When a cabinet door is latched, a nose on the door hooks under this part and pulls the door against its seal. Distances are sideways from the door's free edge and forwards from the mounting face. Heights are from the nose's middle.

- The mounting face is the front of an acrylic strip. It has two M4 threaded inserts, 12 deep, 6 beyond the door's edge and 19 above and below the middle.
- The nose is 18 wide. Shut, its bearing face is 20.5 forward of the mounting face and its tip 7.5 beyond the door's edge. Open, it draws back to about 3 beyond that edge.
- It pushes forwards, away from the strip, with about 95 N.
- The door's edge may lie up to 1.5 either way from its nominal place, and the part must be settable to suit.
- 300 a year, in plain view.

The nose has to come in from behind and push forwards, so the part is a bridge on two feet. The gap between its legs is 22.5 mm, which gives the nose 2.25 a side.

The bridge is 7 wide and 4 thick. With all 95 N at mid-span, the moment over 24.5 mm is 582 Nmm, and over 18.7 mm³ that makes 31 MPa, easy for brass.

The feet start 1 mm from the door's edge but the bridge only at 4 mm. The opened nose therefore passes it, and the shut nose still reaches 3.5 mm underneath.

Slots of 7 x 4.5 mm in the feet let the catch slide 1.5 mm each way on its M4 screws. The feet are 10 mm high. It is milled, tumbled and chromed, since a casting die would not pay at 300 a year.

The model, in CadQuery:

```python
"""Catch. y runs forwards from the mounting face, x along the height from the nose's middle.
z = 0 is the screws' line, 6 beyond the door's edge, and z runs towards the door.
DOOR_FACE alone counts forwards as minus: the door's face is 12 in front of the mounting face."""

import cadquery as cq

M4_CLEAR = 4.5
DOOR_FACE = -12
LATCH_TOP = 22
PAWL_BACK = [(5.5, 8.5), (4, 16), (-3, LATCH_TOP)]
NOSE_TOP = PAWL_BACK[0][1]
FORK_R = 1.6
CATCH_W, CATCH_L, CATCH_FOOT, CATCH_SCREW_PITCH = 10, 52, 10, 38
CATCH_SLOT = 7
BRIDGE_W, BRIDGE_L, BRIDGE_T, BRIDGE_GAP = 7, 26.5, 4, 22.5
BRIDGE_UNDER = NOSE_TOP - DOOR_FACE


def catch_profile():
    half = [(BRIDGE_GAP / 2, BRIDGE_UNDER), (BRIDGE_GAP / 2, 0), (CATCH_L / 2, 0), (CATCH_L / 2, CATCH_FOOT),
            (BRIDGE_L / 2, CATCH_FOOT), (BRIDGE_L / 2, BRIDGE_UNDER + BRIDGE_T)]
    return half + [(-x, y) for x, y in reversed(half)]


# the inner corners: under the bridge and where its legs meet the feet
inner_corners = cq.selectors.BoxSelector(
    (-BRIDGE_L / 2 - 1, CATCH_FOOT - 1, -CATCH_W),
    (BRIDGE_L / 2 + 1, BRIDGE_UNDER + 1, CATCH_W),
)

body = (
    cq.Workplane("XY")
    .polyline(catch_profile())
    .close()
    .extrude(CATCH_W / 2, both=True)
    .edges("|Z")
    .edges(inner_corners)
    .fillet(FORK_R)
    .edges("|Z and >Y")
    .fillet(2)
    .edges("|Z and (>X or <X)")
    .edges(">Y")
    .fillet(2)
)

# the bridge stands back from the door
door_side = cq.Workplane("XY", origin=(0, CATCH_FOOT, BRIDGE_W - CATCH_W / 2)).box(
    CATCH_L, CATCH_L, CATCH_W, centered=(True, False, False)
)

catch_slots = (
    cq.Workplane("XZ")
    .rarray(CATCH_SCREW_PITCH, 1, 2, 1)
    .slot2D(CATCH_SLOT, M4_CLEAR, 90)
    .extrude(-CATCH_FOOT)
)

result = body.cut(door_side).cut(catch_slots)
```
